The operator's handle box on a lifting manipulator needs its front closed, with the controls on it. The box is 282 mm wide and 334 mm high; positions are from its centre.

Behind the front is a steel frame with M5 threads at x = ±131.75, y = -93, 43 and 108, and at x = ±93, y = -156.75. The inner faces of its sides are at x = ±125.4.

Fit these:
- a display, 163.4 × 49.4 mm where it shows, with fixing holes 186 × 60 mm apart
- an emergency stop for a 22 mm hole, with a 54 mm collar
- UP and DOWN buttons for 22 mm holes, with 26 mm bezels and nuts 25 mm across flats
- a push-in USB socket, 22 × 9 mm

The grips leave the box's sides at mid-height. The left thumb should reach UP and DOWN without the hand letting go, and either hand must find the stop. Dust and oil mist; 60 a year.

The front carries no load but its controls, so a flat sheet of 1.9 mm DC01 is enough. One laser program cuts every opening, which suits 60 a year, and powder coating protects it.

The display has the top, centred at y = 80, where the hands do not cover it. Its window is 164 × 50 mm, 0.3 mm clear all round. Four 4.2 mm holes take press-in standoffs for its fixing screws. Left open, the 0.3 mm gap would let dust and oil mist in round the display. So a clear polyester film, 200 × 74 mm and centred on the window, is stuck on the outside after powder coating; it covers the gap and the standoffs' ends. Its adhesive stops at the window's edge, so that the display can still be changed, and holds on a border of 12 mm above and below and 18 mm at the sides.

The stop sits in the middle, at y = -2, equally near to both hands. Its collar ends 30 mm below the window.

UP and DOWN stand at x = -108, close to the left grip. Much farther out, their nuts would foul the frame: the corners are 14.4 mm from the centre, which leaves 3 mm. They are 33 mm apart, so 7 mm separates the bezels and a thumb can tell them apart.

The USB socket is low, at y = -88. Eight 5.5 mm holes match the frame's threads.

CAD program (CadQuery, mm):

```python
"""Handle panel."""

import cadquery as cq

CLEAR = {3: 3.4, 4: 4.5, 5: 5.5, 6: 6.6, 8: 9, 10: 11, 12: 13.5, 16: 17.5}


def grid(xs, ys, zs):
    return [(x, y, z) for x in xs for y in ys for z in zs]


def both(v, about=0):
    return (about - v, about + v)


T2 = 1.9
T13 = 12.7
BUTTON_HOLE_D = 22.3
CASE_W = 282
CASE_H = 334
FRAME_GAP = 1
SIDE_BAR_X, TOP_BAR_Y = CASE_W / 2 - T2 - FRAME_GAP - T13 / 2, CASE_H / 2 - T2 - T13 / 2
BOTTOM_BAR_Y = 2 * FRAME_GAP - TOP_BAR_Y
SIDE_PANEL_Y, END_PANEL_X = (-93, 43, 108), both(93)
DISPLAY_Y, DISPLAY_SIZE, DISPLAY_POSTS = 80, (164, 50), grid(both(93), both(30), [0])
STOP_AT, BUTTONS, SOCKET_AT, SOCKET_SIZE = (0, -2, 0), [(-108, 20, 0), (-108, -13, 0)], (0, -88, 0), (22, 9)
PANEL_SCREWS = grid(both(SIDE_BAR_X), SIDE_PANEL_Y, [0]) + grid(END_PANEL_X, [BOTTOM_BAR_Y], [0])
CLINCH_HOLE = {3: 4.2, 4: 5.4, 5: 6.4, 6: 8.7}


def rounded_plate(width, height, radius):
    """A plate of the panel's thickness with rounded corners."""
    return cq.Workplane("XY").rect(width, height).extrude(T2).edges("|Z").fillet(radius)


result = (
    rounded_plate(CASE_W, CASE_H, 3)
    .cut(rounded_plate(*DISPLAY_SIZE, 4).translate((0, DISPLAY_Y, 0)))  # a clear film, 200 x 74, is stuck over this and the standoffs
    .pushPoints([(x, DISPLAY_Y + y) for x, y, _ in DISPLAY_POSTS])
    .circle(CLINCH_HOLE[3] / 2)
    .cutThruAll()
    .cut(rounded_plate(*SOCKET_SIZE, 1).translate(SOCKET_AT))
    .pushPoints([STOP_AT, *BUTTONS])
    .circle(BUTTON_HOLE_D / 2)
    .cutThruAll()
    .pushPoints(PANEL_SCREWS)
    .circle(CLEAR[5] / 2)
    .cutThruAll()
)
```
